At the tip of a robot's wrist, a 45 mm tool flange turns at up to 120 rpm inside a fixed ring, and the gap between them must hold a 45 × 55 × 4 lip seal against flour dust and splashes (IP54). The ring is 76 mm across, with a recess 73.5 mm wide and 1 mm deep in its front, and six M3 threads in the floor of that recess, on a 68 mm circle from 0° in steps of 60°; tools may come as close as 6.5 mm in front of the ring. Fitters also need a lasting mark at 90°, to which they turn the flange when they set its zero; we make 400 robots a year.

Everything here is round about one axis, so I turn the part from 6061 tube, drill it, and anodise it black.

A 73.45 mm pilot enters the ring's recess and rests on its floor, which leaves 0.1 mm open at the outer rim, so the cap seats on one face only. Outside, it continues the ring's 76 mm diameter. It stands 4 mm in front of the ring, 2.5 mm short of the tools.

The seal's seat is 55 mm wide and 4 mm deep, so the seal ends flush. A 1 mm lip with a 51 mm bore backs it, 3 mm clear of the turning flange.

Six counterbores, 2 mm deep, sink M3 button heads of 1.65 mm, and leave 3 mm of metal beneath. The zero mark is a milled groove, 2 mm wide and 0.5 mm deep, midway between two screws. It can't wear off as print would.

The part in CadQuery (millimetres):

```python
"""Nose cap. z runs along the flange's axis toward the tool, and the ring's front lies at z = 71.5."""

import cadquery as cq

PLAY, LEAD = 0.05, 0.5  # taken off every pilot; lead-in chamfer
CLEAR = 3.4
SEAL_D = 55
TICK = (30, 2, 0.5)
NOSE_D, RING_END, CAP_END, CAP_PILOT = 76, 71.5, 75.5, 73.5
GEAR, GEAR_LONG = 50, 20.5
J6_OUT = GEAR + GEAR_LONG
BORE = 51
EDGE = 0.3

pilot_r = (CAP_PILOT - PLAY) / 2
nose_r = NOSE_D / 2
seal_r = SEAL_D / 2
shoulder = RING_END + 0.1

profile = [
    (BORE / 2, J6_OUT),
    (pilot_r - EDGE, J6_OUT),
    (pilot_r, J6_OUT + EDGE),
    (pilot_r, shoulder),
    (nose_r, shoulder),
    (nose_r, CAP_END - LEAD),
    (nose_r - LEAD, CAP_END),
    (seal_r + EDGE, CAP_END),
    (seal_r, CAP_END - EDGE),
    (seal_r, RING_END),
    (BORE / 2, RING_END),
]

front = cq.Workplane("XY", origin=(0, 0, CAP_END))

result = (
    cq.Workplane("XZ")
    .polyline(profile)
    .close()
    .revolve(360, (0, 0, 0), (0, 1, 0))
    # screws and screw seats
    .copyWorkplane(front)
    .polarArray(68 / 2, 0, 360, 6)
    .cboreHole(CLEAR, 6.4, 2)
    # origin mark, for the flange's dowel hole at 90 degrees
    .copyWorkplane(front)
    .center(0, (TICK[0] + nose_r) / 2)
    .slot2D(nose_r - TICK[0] + TICK[1], TICK[1], 90)
    .cutBlind(-TICK[2], clean=False)
)
```
